- Sliding vane for the second stage of a small oil-sealed vacuum pump. Two work in one rotor, opposite each other, so 4,000 are needed a year.
- The rotor is 49.92 mm across and turns at 3,450 rpm. Its slots are 5 mm wide, open at both ends, with floors 6.5 mm from the shaft axis.
- The stator bore is 60 mm, its centre 5 mm off the shaft axis. The chamber is 15 mm long between flat iron plates.
- One compression spring, 3 mm across and 42 mm long when free, runs through a 3.3 mm hole across the rotor and pushes both vanes outward. It should work at 33 to 34 mm.
- Up to 1 bar acts across the vane.
- Everything runs in warm vacuum oil.

The vane rubs on iron at 9 to 13 m/s and must stay light, so I mill it from phenolic laminate, which takes oil well and doesn't seize.

Height comes from the two ends of its travel. At the near side the wall is 25 mm from the axis and the slot floor 6.5, so 18.5 mm is the most that fits; I take 18. At the far side the wall is 35 mm away, and 8 mm of vane is still held in the slot.

It is 4.94 mm thick, for 0.06 mm of play in the slot, and 14.94 long, for 0.03 mm at each end. One bar on the 10 mm that stands out is 15 N, about 1.2 MPa in bending at the slot's mouth.

Both tip edges are rounded to 2 mm, so a curve meets the bore as the vane leans either way. A 3.3 mm pocket, 5 mm deep in the foot, holds the spring and gives it the 33 to 34 mm it wants.

CAD program (CadQuery, mm):

```python
"""Short vane."""

import cadquery as cq

END_PLAY = 0.03
STAGE_2 = 15
VANE_T = 4.94
VANE_H = 18
VANE_R = 2
SPRING_SEAT = 5
SPRING_HOLE = 3.3

stage = STAGE_2

body = (
    cq.Workplane("XY")
    .box(stage - 2 * END_PLAY, VANE_T, VANE_H)
    .translate((0, 0, -VANE_H / 2))
    .faces(">Z")
    .edges("|X")
    .fillet(VANE_R)
)

spring_hole = (
    cq.Workplane("XY", origin=(0, 0, -VANE_H))
    .circle(SPRING_HOLE / 2)
    .extrude(SPRING_SEAT)
)

result = body.cut(spring_hole)
```
